- Presses the edge of a 1,222 mm high, 5 mm glass plate against a column, between two 1.5 mm rubber pads. One per robot, 200 a year.
- Datum: the column's flat face and its middle line, x toward the screen; heights from the glass's lower edge, in mm.
- The glass edge is at x = -4.5, with 2 mm rubber blocks behind it to push against. The pads cover x = -3.5 to 16.5; the outer one's top is 7.9 off the face.
- The column has ten M5 threads at x = -14.5, from height 35, 128 apart.
- Room: x from -24.5 to 21.5.
- Driver boards rest on it, 15 off the face, with M3 screws at x = 6.5, heights 115, 295, 409, 469, 707, 887, 1,001 and 1,061.
- Glass and pads vary in thickness; pressure must stay even. A 50 N push acts 697 from the pads.

A bar screwed down flat would press only as hard as the glass and pads happen to be thick. This one is a strap clamp. It stands on a heel, 4 mm wide and 1.5 mm high, at its rear edge and rocks on it, so the screws always load the jaw.

The screws sit 6.5 mm from the heel's middle and the pads 27.5 mm, so the glass gets 0.24 of the screw force. A screw at 4 kN presses with about 0.95 kN, and the ten screws spread the pressure along the edge.

The section steps from 13.5 mm at the screws to a 7.1 mm jaw. The step, 2 mm behind the glass, backs the rubber blocks. The outer face is flat for the boards, and the jaw takes their M3 threads.

The section is constant over 1,220 mm, so it is extruded in 6063-T6, sawn and drilled.

CAD program (FreeCAD, mm):

```python
"""Clamp bar. x is the brief's; the column's face is at y = 7, and the bar's outer face at y = -8.

z = 0 is the bar's lower end, 1 above the glass's lower edge. GLASS_Z, BAR_Z and the lists in _ZS are heights above the floor.
"""

import FreeCAD as App
import Part
from FreeCAD import Vector

CLEAR = {3: 3.4, 4: 4.5, 5: 5.5, 6: 6.6, 8: 9}  # ISO 273 medium
LAND_Y = 7
GLASS_Z = 545
GLASS_H = 1222
CARRIER_T = 5
PAD_GAP = 1.45
CARRIER_Y = LAND_Y - PAD_GAP
JAW_Y = CARRIER_Y - CARRIER_T - PAD_GAP
BAR_X, BAR_Y, BAR_SCREW_X, BAR_Z = (-23, 17.5), -8, -14.5, GLASS_Z + 1
HEEL_W, HEEL_H, JAW_X = 4, 1.5, -6.5
BAR_L = GLASS_H - 2
BAR_SCREW_ZS = [580 + 128 * k for k in range(10)]
LENS_X = 6.5
SOURCE_ZS = (580, 1172)
SOURCE_HOLES = (80, 260, 374, 434)
SPACER_ZS = [z + h for z in SOURCE_ZS for h in SOURCE_HOLES]
Y = Vector(0, 1, 0)


def rounds(points, way, d, length):
    """A boss or a hole from each point."""
    return [Part.makeCylinder(d / 2, length, Vector(*p), way) for p in points]


def bar_section():
    """A strap clamp: it rocks on its heel, so the screws press the jaw on the glass whatever its thickness."""
    heel, relief = BAR_X[0] + HEEL_W, LAND_Y - HEEL_H
    points = [(BAR_X[0], BAR_Y), (BAR_X[1], BAR_Y), (BAR_X[1], JAW_Y), (JAW_X, JAW_Y), (JAW_X, relief), (heel, relief), (heel, LAND_Y), (BAR_X[0], LAND_Y)]
    return Part.Face(Part.makePolygon([Vector(x, y, 0) for x, y in points + points[:1]]))


bar = bar_section().extrude(Vector(0, 0, BAR_L))
bar = bar.makeFillet(0.5, [e for e in bar.Edges if e.Length > BAR_L / 2])
bar = bar.cut(rounds([(BAR_SCREW_X, BAR_Y, z - BAR_Z) for z in BAR_SCREW_ZS], Y, CLEAR[5], LAND_Y - BAR_Y))
bar = bar.cut(rounds([(LENS_X, BAR_Y, z - BAR_Z) for z in SPACER_ZS], Y, 3, JAW_Y - BAR_Y))

result = bar
Part.show(result)
```
